An air cylinder needs a soft stop on each end of its piston, 3,000 pieces a year in all. Measure from the piston's flat shoulder, outward.

A hub stands 2 mm out of that shoulder: a 12 mm neck for the first 1.2 mm, then a 13 mm bead. The stop must hold on there without glue and come off by hand. It has to touch the end cap when the cap's face is 3.5 mm from the shoulder, and metal must never meet. The caps' faces offer a landing ring from 13.6 to 18.9 mm in diameter. The cylinder wall around it is 20 mm in diameter.

Each landing brings up to 0.2 J, while 10 bar still pushes with 314 N. There is lithium grease and dry, filtered air.

Energy sets the material: TPU of 95 Shore A, which suits the grease and gives about 1 mm under the rated blow. That figure still needs testing. Only 1.5 mm stands above the hub, so about 0.5 mm remains before metal would meet.

The ring is 18 mm outside and 13.2 mm inside, or 118 mm² of section; a peak of 1.2 kN puts about 10 MPa on it. Around it, 1 mm of room to the cylinder wall lets it bulge.

At its foot the bore narrows to 12 mm for a lip 1.2 mm thick. The lip stretches 1 mm over the bead and snaps behind it, so a fitter can pull it off again.

The striking edges are rounded 0.5 mm. One small injection mould makes the ring for both ends, with its parting where the outer rounding begins.

CAD program (build123d, mm):

```python
"""Buffer. Its lip snaps behind the bead of the piston's hub."""

from build123d import *

HUB_D = 12
HUB_L = 2
BEAD_L = 0.8
RIM_D = 18
BUFFER_PROUD = 1.5  # of which 0.2 J at 10 bar takes about 1
BUFFER_BORE = 13.2
BUFFER_R = 0.5


def half_section(corners):
    """Half section of a round piece about z, from its corners (diameter, z)."""
    with BuildSketch(Plane.XZ) as section:
        with BuildLine():
            Polyline([(d / 2, z) for d, z in corners], close=True)
        make_face()
    return section.sketch


lip, height = HUB_L - BEAD_L, HUB_L + BUFFER_PROUD
with BuildPart() as buffer:
    revolve(half_section([(HUB_D, 0), (RIM_D, 0), (RIM_D, height), (BUFFER_BORE, height), (BUFFER_BORE, lip), (HUB_D, lip)]), Axis.Z)
    fillet(buffer.faces().sort_by(Axis.Z)[-1].edges(), BUFFER_R)

result = buffer.part
```
